A rotor motor stands on the thin top wall of a drone's tubular arm. A part inside the arm must spread its load to the side walls.

Measured from the motor's axis, X toward the open tip:

- the arm is 36.4 mm wide and 27.6 mm high inside, with a 1.2 mm top wall, and ends at X 39;
- four M4 screws on a 35 mm circle, at 45° to the arm, come from below into the motor's foot;
- the foot's 25 mm pilot reaches 1 mm down into a 25 mm hole through the top wall;
- the phase leads drop through a 12 mm hole centred at X −28, which must stay open;
- the rotor pulls up with 85 N and twists with 2.5 N m, with steady vibration;
- the part goes in through the tip, and spray may reach it.

Yearly need: 1,200.

A 1.2 mm wall under four screw heads would flex with every thrust change. A flat plate bonded beneath it is enough: 3 mm of 6061-T6 makes the pair 4.2 mm thick, and (4.2 / 1.2)³ is about 43 times the wall's own bending stiffness. Where the pilot hole leaves the plate alone, it is still (3 / 1.2)³, about 16 times. The screw forces are small, 85 / 4 = 21 N each from lift.

The outline is laser cut, 51 × 35 mm with 3 mm corners. The 35 mm width leaves 0.7 mm to each side wall, so the plate slides in from the tip yet carries load close to the corners of the tube. It runs from X −19 to X 32. The inner end stops 3 mm short of the lead hole, and the outer end stays 7 mm inside the arm.

Four plain 4.5 mm holes take the screws, whose threads are in the motor. There is a 16 mm hole in the middle. The part needs no bends or threads, only tumbling to take off the burr. Before bonding, its upper face and the wall above it are both abraded and wiped with solvent, because the film that tumbling leaves and the arm's sealed anodising would each weaken the bond.

The part in CadQuery (millimetres):

```python
"""Motor plate."""

import math
import cadquery as cq

CLEAR = {2.5: 2.9, 3: 3.4, 4: 4.5, 5: 5.5}  # clearance holes
MOTOR_PLATE = (51, 35, 3)
MOTOR_PLATE_X = -19
FOOT_PCD = 35


def sin(degrees):
    return math.sin(math.radians(degrees))


def cos(degrees):
    return math.cos(math.radians(degrees))


def polar(radius, degrees):
    return radius * cos(degrees), radius * sin(degrees)


def circle_of(diameter, count, start=0):
    return [polar(diameter / 2, start + 360 * k / count) for k in range(count)]


MOTOR_SCREWS = circle_of(FOOT_PCD, 4, 45)

plate = (
    cq.Workplane("XY")
    .box(*MOTOR_PLATE, centered=(False, True, False))
    .edges("|Z")
    .fillet(3)
    .translate((MOTOR_PLATE_X, 0, 0))
)
holes = (
    cq.Workplane("XY")
    .circle(8)
    .pushPoints(MOTOR_SCREWS)
    .circle(CLEAR[4] / 2)
    .extrude(MOTOR_PLATE[2])
)

result = plate.cut(holes)
```
